This link joins a robot's shoulder to its elbow, and stands beside both. Datum: shoulder axis and the robot's mid-plane; angles run from the rear, upward.

| | Shoulder | Elbow |
|---|---|---|
| Height | 0 | 655 |
| Reducer output face, from mid-plane | 160 | 115 |
| Output pilot | 135 | 105 |
| Output threads | M14 at x ±38.5, z 0, ±27 | M10 at x ±26, z 0, ±17 |
| Fixed flange, with bolt heads | 190 across, to 140 | 145 across, to 94 |
| Case beyond it | 160 across, to 147 | 122 across, to 103 |
| Neighbour's face | 108 | 68 |
| Grease openings in the output | 24 across, at x 0, z ±39 | 18 across, at x 0, z ±27 |

An M12 stop screw sits 124 mm from the shoulder axis, at 298.5°, its head seated 117.5 mm from the mid-plane. Two stop blocks sit on faces 93 mm from the elbow axis, centred 112 mm from the mid-plane, at −13° and 193°, each on 12 mm dowels 44 mm apart. Two conduit clamps go on the outside, at heights 140 and 528. Under the output bolts' heads lie steel strips 4 mm thick, one to each row of three: 80 × 26 at the shoulder, 55 × 21 at the elbow.

Peak shoulder torque is 1,029 N m. Beyond the elbow, 34 kg hang in the mid-plane. Dusty shop; 600 a year.

The load hangs about 0.16 m beside the beam, so 34 kg twist it with some 53 N m while the shoulder bends it. A closed box resists both. I cast it in A356 round a sand core; the hollow opens into the bolt pockets at both ends, which hold the core and let the sand out.

The beam's walls are 8 to 9 mm, and the rim round the shoulder reducer's flange is 7 mm. At the waist, 139 mm wide, 1,029 N m gives 1,029,000 × 70 / 7.7 million = 9 MPa, so casting and stiffness set the walls, not strength.

Each output bolts to a 20 mm web with a machined pilot seat. The bolts must not go in without their steel strips, or the heads sink into the aluminium and the joint works loose. The stepped bores round the fixed cases leave 2 mm at the side and 3 mm over the bolt heads, and both rims stand 2 mm off their neighbours.

The stop screw gets a lug 34 mm thick that flares into the rim. Pads for the stop blocks and bosses for the clamps are cast on, with 2 mm of stock for milling.

The model, in CadQuery:

```python
"""Upper arm."""

import math
import cadquery as cq

ARM_LENGTH = 655
STOCK = 2  # on cast faces that are machined
DRAFT = math.tan(math.radians(1.2))
PRESS = 0.02
PITCH = {5: 0.8, 6: 1, 8: 1.25}
CLEAR = {10: 11, 14: 15.5}
CENTRE = ((0, 0),)


def polar(radius, degrees, about=(0, 0)):
    return about[0] + radius * math.cos(math.radians(degrees)), about[1] + radius * math.sin(math.radians(degrees))


def grid(us, vs):
    return [(u, v) for u in us for v in vs]


def about(centre, spots):
    return [(centre[0] + u, centre[1] + v) for u, v in spots]


def radial(about, degrees):
    """The side that looks away from a crosswise axis, so many degrees from +x toward +z; its spots are (y, along the rim)."""
    x, z = polar(1, degrees)
    return cq.Plane(origin=(about[0], 0, about[1]), xDir=(0, 1, 0), normal=(x, 0, z))


def across(y):
    """The workplane at that y, with spots (x, z); its normal is -y."""
    return cq.Workplane("XZ", origin=(0, y, 0))


def bore(start, end, d, spots=CENTRE):
    """Cylinders from one y to another."""
    return across(start).pushPoints(spots).circle(d / 2).extrude(start - end)


def cone(start, end, d, end_d, spot=(0, 0)):
    return cq.Solid.makeCone(d / 2, end_d / 2, abs(end - start), cq.Vector(spot[0], start, spot[1]), cq.Vector(0, end - start, 0))


def boss(root, top, d, spot):
    """A cast boss, d across at its top."""
    return cone(root, top, d + 3 * DRAFT * abs(top - root), d, spot)


def tapped(face, d, depth, spots):
    """Tapped holes and their core holes; depth is along the normal of the face."""
    core_depth = depth + math.copysign(2 * PITCH[d], depth)
    core = face.pushPoints(spots).circle((d - PITCH[d]) / 2).extrude(core_depth)
    return face.pushPoints(spots).circle(d / 2).extrude(depth).union(core)


def span(u0, u1, v0, v1):
    return (u0, v0), (u1, v0), (u1, v1), (u0, v1)


def rounded(side, level, outline, radius):
    wire = cq.Wire.makePolygon([side.toWorldCoords((u, v, level)) for u, v in outline], close=True)
    return wire.fillet2D(radius, wire.Vertices())


def lofted(*wires):
    return cq.Workplane(obj=cq.Solid.makeLoft(list(wires), True))


def block(side, root, top, u0, u1, v0, v1, radius):
    """A cast pad with round corners, of that size at its root."""
    less = DRAFT * abs(top - root)
    return lofted(
        rounded(side, root, span(u0, u1, v0, v1), radius),
        rounded(side, top, span(u0 + less, u1 - less, v0 + less, v1 - less), radius),
    )


LEAD_IN = 0.5

RV40 = dict(flange=190, thick=24, spigot=160, output=135, face=52, rows=grid((-38.5, 38.5), (-27, 0, 27)), crank=39)
RV20 = dict(flange=145, thick=20, spigot=122, output=105, face=47, rows=grid((-26, 26), (-17, 0, 17)), crank=27)
BARREL_R = 104
BARREL_FAR = 108
BLOCK_PITCH = 9
BLOCK_PAD = 13
BLOCK_TAIL = 32
BLOCK_DOWEL = 12
DOWEL_PITCH = 22
DOWEL_SINK = 14

ARM_ROOT_Y, ARM_HEAD_Y, ARM_INNER_Y, ARM_PARTING = 110, 70, 116, 126
ARM_HEAD_R = 84
ELBOW = (0, ARM_LENGTH)
ARM_FRONT = ((-79, 98), (-62, 171), (-50, 264), (-45, 365), (-47, 454), (-54, 523), (-63, 575))  # x, z
ARM_OUTER = ((205, -110), (198, 250), (166, 745))  # y, z of the crowned outer face
ARM_RIB_X = 24
ARM_SPINE, ARM_SPINE_R = ((200.3, 150), (197.7, 335), (183, 520)), 22  # y, z along the crest of the rib on the outer face
ELBOW_FAR = 68
J2_FACE, J3_FACE = BARREL_FAR + RV40["face"], ELBOW_FAR + RV20["face"]
ARM_WEB, ARM_WALL = 20, 8
HOLDER_X, HOLDER_PITCH = 12, 27
HOLDERS = ((140, 205), (528, 186))  # z, y of the bosses for the conduit holders
ARM_BLANKS = ((114, 201), (556, 179))  # z, y of the blanking screws
ELBOW_STOPS = [radial(ELBOW, angle) for angle in (-13, 193)]
ELBOW_STOP_R, ELBOW_STOP_Y = 93, 112
LUG_R, LUG_ANGLE, LUG_THICK = 124, 298.5, 34
LUG_FLANK = ((80, 36), (LUG_R + 15, 11))  # from J2, half width
J2_STRIKER, J2_STRIKER_Y = polar(LUG_R, LUG_ANGLE), ARM_INNER_Y + 1.5
STRIKER, BUFFER_D = 12, 36  # thread of a striker screw, and the buffer on its head
ARM_PLUGS = ((J2_FACE + ARM_WEB, (0, -RV40["crank"])), (J3_FACE + ARM_WEB, (0, ARM_LENGTH - RV20["crank"])))


def holder_screws(z):
    return grid((HOLDER_X - HOLDER_PITCH, HOLDER_X + HOLDER_PITCH), (z,))


def arm_outline(y, inset):
    root, head = BARREL_R + 0.5 - inset, ARM_HEAD_R + 1.5 - inset
    front = [(x + inset, z) for x, z in ARM_FRONT]
    return (
        across(y)
        .moveTo(*polar(root, 160))
        .spline([*front, polar(head, 200, ELBOW)], tangents=[polar(1, 70), polar(1, 110)], includeCurrent=True)
        .threePointArc(polar(head, 90, ELBOW), polar(head, 2, ELBOW))
        .lineTo(*polar(root, 2))
        .threePointArc((0, -root), polar(root, 160))
        .close()
        .val()
    )


def arm_crown(inset):
    """All that lies inside the outer face."""
    start, middle, end = [(y - inset, z) for y, z in ARM_OUTER]
    return (
        cq.Workplane("YZ")
        .moveTo(*start)
        .threePointArc(middle, end)
        .lineTo(0, end[1])
        .lineTo(0, start[1])
        .close()
        .extrude(130, both=True)
    )


def teardrop(y, z, radius, tail, tail_radius):
    slope = math.degrees(math.asin((radius - tail_radius) / tail))
    way = math.copysign(90, tail)
    big = [polar(radius, a, (0, z)) for a in (180 - slope, -way, slope)]
    small = [polar(tail_radius, a, (0, z + tail)) for a in (slope, way, 180 - slope)]
    return (
        across(y)
        .moveTo(*big[0])
        .threePointArc(big[1], big[2])
        .lineTo(*small[0])
        .threePointArc(small[1], small[2])
        .close()
        .val()
    )


def arm_recess(y, z, r, tail, tip):
    """A pocket for the output bolts."""
    return lofted(teardrop(y, z, r, tail, tip), teardrop(y + 60, z, r + 6, tail, tip + 6))


def striker_lug():
    """It flares into the rim, with draft to both sides of the parting."""
    side = cq.Plane(origin=(0, 0, 0), xDir=(J2_STRIKER[0], 0, J2_STRIKER[1]), normal=(0, 1, 0))
    sections = []
    for y in (ARM_INNER_Y, ARM_PARTING, ARM_INNER_Y + LUG_THICK):
        less = DRAFT * abs(y - ARM_PARTING)
        outline = [(r - less, way * (half - less)) for way in (-1, 1) for r, half in LUG_FLANK[::-way]]
        sections.append(rounded(side, y, outline, 13))
    return lofted(*sections)


def arm_skin():
    # sunk between the edge ribs and the middle rib
    rib = (
        cq.Workplane("XY", origin=(ARM_RIB_X, ARM_INNER_Y, 0))
        .polyline([(-5, -2), (5, -2), (11, 6), (-11, 6)])
        .close()
        .extrude(ARM_LENGTH)
    )
    panels = lofted(arm_outline(ARM_INNER_Y - 1, 9), arm_outline(ARM_INNER_Y + 5, 15))
    for r, spot in ((BARREL_R, (0, 0)), (ARM_HEAD_R, ELBOW)):
        panels = panels.cut(cone(ARM_INNER_Y - 2, ARM_INNER_Y + 6, 2 * r + 6, 2 * r + 22, spot))
    panels = panels.cut(rib)

    arm = (
        lofted(arm_outline(ARM_PARTING, 0), arm_outline(210, 1.8))
        .intersect(arm_crown(0))
        .faces(">Y")
        .edges()
        .fillet(9)
    )

    start, middle, end = [(y - ARM_SPINE_R, z) for y, z in ARM_SPINE]
    spine = cq.Workplane("YZ", origin=(HOLDER_X, 0, 0)).moveTo(*start).threePointArc(middle, end)
    spine_start = cq.Plane(origin=(HOLDER_X, *start), xDir=(1, 0, 0), normal=spine.val().tangentAt(0))
    arm = arm.union(cq.Workplane(spine_start).circle(ARM_SPINE_R).sweep(spine))

    arm = (
        arm.union(lofted(arm_outline(ARM_INNER_Y, 3), arm_outline(ARM_INNER_Y + 3, 0.2), arm_outline(ARM_PARTING, 0)))
        .cut(panels)
        .union(cone(ARM_INNER_Y + 5, ARM_ROOT_Y - STOCK, 2 * BARREL_R, 2 * BARREL_R - 0.6))
        .union(cone(ARM_INNER_Y + 5, ARM_HEAD_Y - STOCK, 2 * ARM_HEAD_R + 2, 2 * ARM_HEAD_R - 0.2, ELBOW))
        .cut(arm_recess(J2_FACE + ARM_WEB + STOCK, 0, 80, 62, 38))
        .cut(arm_recess(J3_FACE + ARM_WEB + STOCK, ARM_LENGTH, 60, -58, 28))
    )
    for z, y in HOLDERS:
        for spot in holder_screws(z):
            arm = arm.union(boss(y - 12, y + STOCK, 24, spot))
    for side in ELBOW_STOPS:
        arm = arm.union(
            block(side, 78, ELBOW_STOP_R + STOCK, ELBOW_STOP_Y - BLOCK_TAIL - 0.5, ELBOW_STOP_Y + BLOCK_TAIL + 0.5, -BLOCK_PAD, BLOCK_PAD, 3)
        )
    return arm.union(striker_lug())


def arm_room():
    """The hollow of the beam, which opens into both pockets."""
    outline = arm_outline(ARM_INNER_Y + 5 + ARM_WALL, ARM_WALL + 1)
    reach = (
        cq.Workplane("YZ")
        .polyline([(120, 112), (150, 112), (172, 86), (215, 86), (215, 584), (120, 584)])
        .close()
        .extrude(130, both=True)
    )
    room = (
        cq.Workplane(obj=cq.Solid.extrudeLinear(outline, [], cq.Vector(0, 80, 0)))
        .intersect(arm_crown(ARM_WALL))
        .intersect(reach)
    )
    for z, y in HOLDERS + ARM_BLANKS:
        room = room.cut(bore(y - 20, y + 5, 17, holder_screws(z)))
    return room


def output_seat(start, end, d, spot=(0, 0)):
    """A bore with a lead-in at its mouth."""
    return bore(start, end, d, [spot]).union(cone(start, start + LEAD_IN, d + 2 * LEAD_IN, d, spot))


def make_upper_arm():
    arm = arm_skin().cut(arm_room())

    # J2
    case_end = BARREL_FAR + RV40["thick"] + 11
    arm = (
        arm.cut(bore(ARM_ROOT_Y - 3, ARM_ROOT_Y, 214))  # rim at J2
        .cut(bore(ARM_ROOT_Y, case_end, RV40["flange"] + 4))  # room for the J2 case
        .cut(bore(case_end, J2_FACE - 10, RV40["spigot"] + 4))  # step at J2
        .cut(output_seat(J2_FACE - 10, J2_FACE, RV40["output"]))
        .cut(bore(J2_FACE + ARM_WEB + 3, J2_FACE + ARM_WEB, 124))  # bolt face at J2
        .cut(bore(J2_FACE, J2_FACE + ARM_WEB + 3, CLEAR[14], RV40["rows"]))  # J2 output bolts
        .cut(bore(ARM_INNER_Y - 1, J2_STRIKER_Y, BUFFER_D + 2, [J2_STRIKER]))  # striker face
        .cut(bore(J2_STRIKER_Y, ARM_INNER_Y + LUG_THICK, STRIKER, [J2_STRIKER]))  # striker
        .cut(across(ARM_ROOT_Y).center(BARREL_R + 0.5, 0).slot2D(8, 3).extrude(-4))  # J2 zero mark
    )

    # J3
    case_end = ELBOW_FAR + RV20["thick"] + 9
    arm = (
        arm.cut(bore(ARM_HEAD_Y - 3, ARM_HEAD_Y, 174, [ELBOW]))  # rim at J3
        .cut(bore(ARM_HEAD_Y, case_end, RV20["flange"] + 4, [ELBOW]))  # room for the J3 case
        .cut(bore(case_end, J3_FACE - 9, RV20["spigot"] + 4, [ELBOW]))  # step at J3
        .cut(output_seat(J3_FACE - 9, J3_FACE, RV20["output"], ELBOW))
        .cut(bore(J3_FACE + ARM_WEB + 3, J3_FACE + ARM_WEB, 88, [ELBOW]))  # bolt face at J3
        .cut(bore(J3_FACE, J3_FACE + ARM_WEB + 3, CLEAR[10], about(ELBOW, RV20["rows"])))  # J3 output bolts
        .cut(across(ARM_HEAD_Y).center(-ARM_HEAD_R - 0.5, ARM_LENGTH).slot2D(8, 3).extrude(-4))  # J3 zero mark
    )

    # grease ports
    for y, spot in ARM_PLUGS:
        arm = arm.cut(bore(y, y - ARM_WEB, 10, [spot]))

    # holder bosses and screws
    for z, y in HOLDERS:
        arm = arm.cut(bore(y + 3, y, 30, holder_screws(z))).cut(tapped(across(y), 6, 12, holder_screws(z)))

    # spot faces and blanking screws
    for z, y in ARM_BLANKS:
        arm = arm.cut(bore(y + 5, y, 12, holder_screws(z))).cut(tapped(across(y), 5, 10, holder_screws(z)))

    # stop block seats, screws and dowels
    screws = grid((ELBOW_STOP_Y - BLOCK_PITCH, ELBOW_STOP_Y + BLOCK_PITCH), (0,))
    dowels = grid((ELBOW_STOP_Y - DOWEL_PITCH, ELBOW_STOP_Y + DOWEL_PITCH), (0,))
    dowel_r = (BLOCK_DOWEL - PRESS) / 2
    for side in ELBOW_STOPS:
        face = cq.Workplane(side).workplane(offset=ELBOW_STOP_R)
        arm = (
            arm.cut(face.center(ELBOW_STOP_Y, 0).rect(2 * (BLOCK_TAIL + 12), 2 * BLOCK_PAD + 1).extrude(3))
            .cut(tapped(face, 8, -13.5, screws))
            .cut(face.pushPoints(dowels).circle(dowel_r).extrude(-DOWEL_SINK))
            .cut(face.pushPoints(dowels).circle(dowel_r - 0.1).extrude(-DOWEL_SINK - 1))
        )
    return arm


result = make_upper_arm()
```
